- Encloses the 400 V terminals and the voltage regulator on top of an alternator that shakes with its engine. IP23 with its lid on.
- Datum: a point on top of the alternator's flat seat. x points to the engine, y across, z up.
- M6 threads in the seat: x -50 and 100, y ±65, for the box; x -5, y ±86, for the terminal block, which goes inside the box.
- The block is 50 x 190 x 25, and its studs reach z 56.
- The winding's leads come up through a bush 39.7 across at x -95, y 0.
- Four 25 mm² cables leave toward the engine through an M50 gland, 62 across flats. A lifting sling hangs at y 0, over a lug that starts at x 135.
- The regulator board, 140 x 90, hangs upright on posts at 128 x 78, which are pressed into 7.1 holes.
- Four M5 screws hold the lid, in clinch nuts that are pressed into 6.4 holes.
- Needed: 400 a year.

I fold the box from one blank of 1.9 DC01, laser-cut and powder coated. It measures 260 x 300 x 130 and ends at x 130, so it stays clear of the lifting lug.

The regulator decides much of the height. Its board hangs on the wall at y -150 and takes up z 25 to 115, which leaves 15 below the rim. The gland's 50.3 hole is in the engine-side wall at y 85, z 76. Even the gland's corners stay 49 from the sling's line.

The two walls at y ±150 end in lips that turn outward by 22. The lid's screws go in there, 11 outside the wall, so their ends never come near live parts.

The corners aren't welded. Their slits are under 3 mm, so no finger enters; spray is still to be tested.

The floor has a 40 hole for the leads' bush and six 6.6 holes for the M6 screws.

CAD program (FreeCAD, mm):

```python
"""Terminal box."""

import math

import FreeCAD as App
import Part
from FreeCAD import Vector

SKIN, SKIN_R = 1.9, 2
BEND = SKIN + SKIN_R
CLEAR = {4: 4.5, 5: 5.5, 6: 6.6, 8: 9, 10: 11, 12: 13.5}
BOX = (260, 300, 130)
BOX_BOLTS, BOX_GLAND = [(x, y) for x in (-50, 100) for y in (-65, 65)], (85, 76)  # the gland stands aside of the lifting lug's sling
BLOCK_AT = -5
BLOCK_SCREWS = [(BLOCK_AT, -86), (BLOCK_AT, 86)]
LEAD_HOLE_X, LEAD_HOLE, LID_SCREWS = -95, 40, (200, BOX[1] + 22)
BOARD_HOLES = (128, 78)
X, Y, Z = Vector(1, 0, 0), Vector(0, 1, 0), Vector(0, 0, 1)
ALL = (-3000, 3000)


def corners(width, height, at=(0, 0)):
    return [(at[0] + i * width / 2, at[1] + k * height / 2) for i in (-1, 1) for k in (-1, 1)]


def about(middle, size):
    return middle - size / 2, middle + size / 2


def spot(p, level, along):
    """The point at a level on an axis; p gives the other two coordinates in x, y, z order."""
    k = "XYZ".index(along)
    return Vector(*p[:k], level, *p[k:])


def holes(points, d, span=ALL, along="Z"):
    """Cylinders along an axis; the points give the other two coordinates in x, y, z order."""
    low, high = span
    axis = (X, Y, Z)["XYZ".index(along)]
    return [Part.makeCylinder(d / 2, high - low, spot(p, low, along), axis) for p in points]


def rounded(points, radii):
    """A closed outline with a radius for each corner, 0 for a sharp one."""
    bends = []
    for k, (p, r) in enumerate(zip(points, radii)):
        if r == 0:
            bends.append((p, p, p))
            continue
        u = (points[k - 1] - p).normalize()
        v = (points[(k + 1) % len(points)] - p).normalize()
        half = u.getAngle(v) / 2
        reach = r / math.tan(half)
        middle = p + (u + v).normalize() * (r / math.sin(half) - r)
        bends.append((p + u * reach, middle, p + v * reach))
    edges = []
    for k, (start, middle, end) in enumerate(bends):
        edges.append(Part.LineSegment(bends[k - 1][2], start).toShape())
        if radii[k] > 0:
            edges.append(Part.Arc(start, middle, end).toShape())
    return Part.Wire(edges)


def fold(points, t, r, span, along):
    """Bent sheet. The points follow one face and the metal lies to their left; r is the inside radius."""
    path = [Vector(x, y, 0) for x, y in points]
    lefts = [Z.cross(b - a).normalize() for a, b in zip(path, path[1:])]
    bends = list(zip(lefts, lefts[1:]))
    mitres = [lefts[0], *((a + b) * (1 / (1 + a.dot(b))) for a, b in bends), lefts[-1]]
    other = [p + m * t for p, m in zip(path, mitres)]
    path_radii = [0, *(r + t if a.cross(b).z > 0 else r for a, b in bends), 0]
    other_radii = [0, *(r if a.cross(b).z > 0 else r + t for a, b in bends), 0]
    outline = [spot((p.x, p.y), span[0], along) for p in path + other[::-1]]
    section = Part.Face(rounded(outline, path_radii + other_radii[::-1]))
    return section.extrude((X, Y, Z)["XYZ".index(along)] * (span[1] - span[0]))


def trough(width, depth):
    return [(-width / 2, depth), (-width / 2, 0), (width / 2, 0), (width / 2, depth)]


def lipped(width, depth, lip):
    """A trough whose edges turn inward by lip, or outward if lip is negative."""
    return [(lip - width / 2, depth), *trough(width, depth), (width / 2 - lip, depth)]


w, d, h = BOX
part = fold(trough(w, h), SKIN, SKIN_R, about(0, d - 2 * BEND), "Y")
part = part.fuse(fold(lipped(d, h - SKIN, -22), SKIN, SKIN_R, about(0, w - 2 * BEND), "X")).removeSplitter()
part = part.cut([
    *holes(BOX_BOLTS + BLOCK_SCREWS, CLEAR[6]),
    *holes([(LEAD_HOLE_X, 0)], LEAD_HOLE),
    *holes(corners(*LID_SCREWS), 6.4),
    *holes(corners(*BOARD_HOLES, (0, h / 2 + 5)), 7.1, (-d / 2, SKIN - d / 2), "Y"),
    *holes([BOX_GLAND], 50.3, (0, w), "X"),  # gland hole M50
])

result = part.removeSplitter()
Part.show(result)
```
